This part turns a motor's rotation into the sliding of a labware deck, 276 mm to either side of centre. It lies in a channel under the deck, 672 mm long and 10 mm deep, whose side wall is 20 mm from the pinion's axis. The pinion has 18 teeth of module 1 at 20 degrees, thinned by 0.05 mm, and its teeth stand between 1.5 and 9 mm from the channel's floor. The motor gives 0.42 N m, or 47 N at the teeth. The mesh needs 0.1 mm of backlash without any adjustment, and screws may enter the channel's floor by 6.8 mm. Ethanol vapour and the odd splash get this far. 300 are needed a year.

The pinion's pitch radius is 9 mm, so the pitch line lies 11 mm from the channel's wall. With tooth tips 1 mm beyond that line, a bar 12 mm wide fills the distance exactly. Its back rests on the wall, and that sets the mesh without shims. The tooth gaps are cut 0.05 mm wide, which with the pinion's own thinning makes the 0.1 mm of backlash.

At 584 mm it reaches 16 mm past the pinion's axis at each end of the travel. It is 8 mm thick and meets the pinion over 6.5 mm of face, plenty for 47 N.

C45 bar is sawn to length, milled and blackened. Six holes for M3 screws, 110 mm apart, sit 5.5 mm behind the pitch line and leave 2.5 mm of steel to the tooth roots.

CAD program (CadQuery, mm):

```python
"""Rack. Module 1; y = 0 is the pitch line, and a gap lies at x = 0."""

from math import pi, radians, tan
import cadquery as cq


def row(count, pitch, middle=0):
    return [middle + (k - (count - 1) / 2) * pitch for k in range(count)]


CLEAR = {3: 3.4, 4: 4.5, 5: 5.5, 6: 6.6}
MODULE, BACKLASH = 1, 0.1
RACK_L, RACK_W, RACK_T, RACK_GAPS = 584, 12, 8, 185
RACK_SCREWS = [(x, 5.5) for x in row(6, 110)]

flank, half = tan(radians(20)) * MODULE, pi * MODULE / 4 + BACKLASH / 4

profile = [(-RACK_L / 2, -MODULE)]
for x in row(RACK_GAPS, pi * MODULE):
    profile += [
        (x - half - flank, -MODULE),
        (x - half + 1.25 * flank, 1.25 * MODULE),
        (x + half - 1.25 * flank, 1.25 * MODULE),
        (x + half + flank, -MODULE),
    ]
profile += [
    (RACK_L / 2, -MODULE),
    (RACK_L / 2, RACK_W - MODULE),
    (-RACK_L / 2, RACK_W - MODULE),
]

result = (
    cq.Workplane("XY")
    .polyline(profile)
    .close()
    .extrude(RACK_T)
    .faces(">Z")
    .workplane(origin=(0, 0, 0))
    .pushPoints(RACK_SCREWS)
    .hole(CLEAR[3])
)
```
